Inside the drone's tail cone a servo sits on a lengthwise plate and works the elevator. Please design the cross-wall that holds the plate's front end and keeps the thin cone round there.

Positions are from the centre of the cone's section, with left and up positive:
- The cone is 0.85 mm sheet with an outside radius of about 52 mm here, narrowing aft by 0.08 mm per mm.
- The plate is 4 mm thick and upright. Its tab, 20 mm high and 3 long, is centred at (-12.25, +8.3). The plate's shoulders bear on the wall's rear face.
- Spruce strips 8 wide and 4 deep run through along the cone's top and bottom seams.
- A 3 mm servo lead passes at (0.5, -6) and a 2 mm aerial cable at (14, 20).

If the elevator jams, the servo pushes the plate with 75 N fore or aft. Weight here has to be balanced in the nose more than twofold. 300 a year.

75 N is little for a bonded wall, so weight decides. I take 3 mm plywood, laser-cut, as thick as the plate's tab is long.

The outline follows the cone's inside at the wall's narrower rear face, less 0.1 mm for glue, so it bonds all round and holds the sheet to shape. Top and bottom have notches 8.2 mm wide for the seam strips, which also line the wall up with its neighbours.

The tab's slot is 4.2 x 20.2 mm. On each side of it stands a strip of wood about 7 mm wide. Above and below it the web is 18 mm wide, and takes the push of the plate's shoulders.

Everything else can go. One window, 38 x 62 mm, opens the left side and lets both cables through. A narrower one, 16 x 44, lightens the right. Their corners are rounded, by 18 and 7 mm, to follow the round rim, which stays about 8.4 mm wide at its narrowest.

The part in CadQuery (millimetres):

```python
"""Servo former.

The solid's x runs to the left, y up and z forward. Its origin lies 11.7 mm below the centre of the cone's section.
"""

import math
import cadquery as cq

BOND = 0.1
DRAFT = 3
RIGHT, LEFT = -1, 1
SIDES = (LEFT, RIGHT)
CONE = ((-1000, 90, -96, 86, 2, 2), (-1845, 21, 4, 46, 2, 2))
CONE_WALL = 0.85
THIN_PLY = 3
PLY = 4
SERVO_FORMER_X = -1470
TAB_W = 20
TAB_PLAY = 0.2
BATTEN_W = 8
BATTEN_T = 4
TAIL_AT = (-1772, 0, 24)
LEVER_Y = 5
ARM_Z = 15.25
ELEVATOR_SERVO = (242, -4)


def tan(degrees):
    return math.tan(math.radians(degrees))


def spread(first, last, count):
    return [first + (last - first) * k / count for k in range(count + 1)]


def hull_sizes(rows, x):
    """The row at x, on straight lines between the two given rows."""
    first, last = rows
    t = (x - first[0]) / (last[0] - first[0])
    return [a + (b - a) * t for a, b in zip(first[1:], last[1:])]


def hull_surface(rows, x, angle):
    half, bottom, top, above, below = hull_sizes(rows, x)
    sin, cos = math.sin(math.radians(angle)), math.cos(math.radians(angle))
    n = above if cos > 0 else below
    r = (abs(sin) ** n + abs(cos) ** n) ** (-1 / n)
    y = half * r * sin
    return cq.Vector(x, y, (top + bottom) / 2 + ((top - bottom) / 2 - y * tan(DRAFT)) * r * cos)


def hull_normal(rows, x, angle):
    along = hull_surface(rows, x + 0.5, angle) - hull_surface(rows, x - 0.5, angle)
    return along.cross(hull_surface(rows, x, angle + 0.1) - hull_surface(rows, x, angle - 0.1)).normalized()


def hull_point(rows, x, angle, inset=0.0):
    """The point of the left side at x, so many degrees from the top and so far inside the skin."""
    normal = hull_normal(rows, x, angle)
    way = cq.Vector(0, normal.y if 0 < angle < 180 else 0, normal.z)
    return hull_surface(rows, x, angle) - way * (inset / way.dot(normal))


def hull_half(rows, x, inset=0.0):
    return [hull_point(rows, x, angle, inset) for angle in spread(0, 180, 24)]


def former_outline(x, thickness):
    """The inside of the fuselage over a former's thickness, less the glue line, as (y, z)."""
    faces = [hull_half(CONE, x + way * thickness / 2, CONE_WALL + BOND) for way in SIDES]
    middle = (faces[0][0].z + faces[0][-1].z) / 2
    half = [min(((p.y, p.z) for p in both), key=lambda p: math.hypot(p[0], p[1] - middle)) for both in zip(*faces)]
    steps = list(range(len(half)))
    return (
        cq.Workplane("XY")
        .spline(half, parameters=steps)
        .spline([(-y, z) for y, z in half[::-1]], parameters=steps)
        .close()
    )


TAIL_PLATE_Y, TAIL_PLATE_Z = LEVER_Y - ARM_Z - PLY / 2, TAIL_AT[2] + ELEVATOR_SERVO[1]


def window(at, width, height, radius=10):
    return cq.Workplane("XY").box(width, height, THIN_PLY).edges("|Z").fillet(radius).translate((*at, 0))


def notch(width, height, at):
    return cq.Workplane("XY").box(width, height, THIN_PLY).translate((*at, 0))


former = (
    former_outline(SERVO_FORMER_X, THIN_PLY)
    .extrude(THIN_PLY / 2, both=True)
    .cut(notch(PLY + TAB_PLAY, TAB_W + TAB_PLAY, (TAIL_PLATE_Y, TAIL_PLATE_Z)))
)

for angle, way in ((0, 1), (180, -1)):
    z = hull_point(CONE, SERVO_FORMER_X - THIN_PLY / 2, angle, CONE_WALL + 2 * BOND + BATTEN_T).z
    former = former.cut(notch(BATTEN_W + TAB_PLAY, 20, (0, z + way * 10)))

result = former.cut(window((16, 12), 38, 62, 18)).cut(window((-29, 14), 16, 44, 7))
```
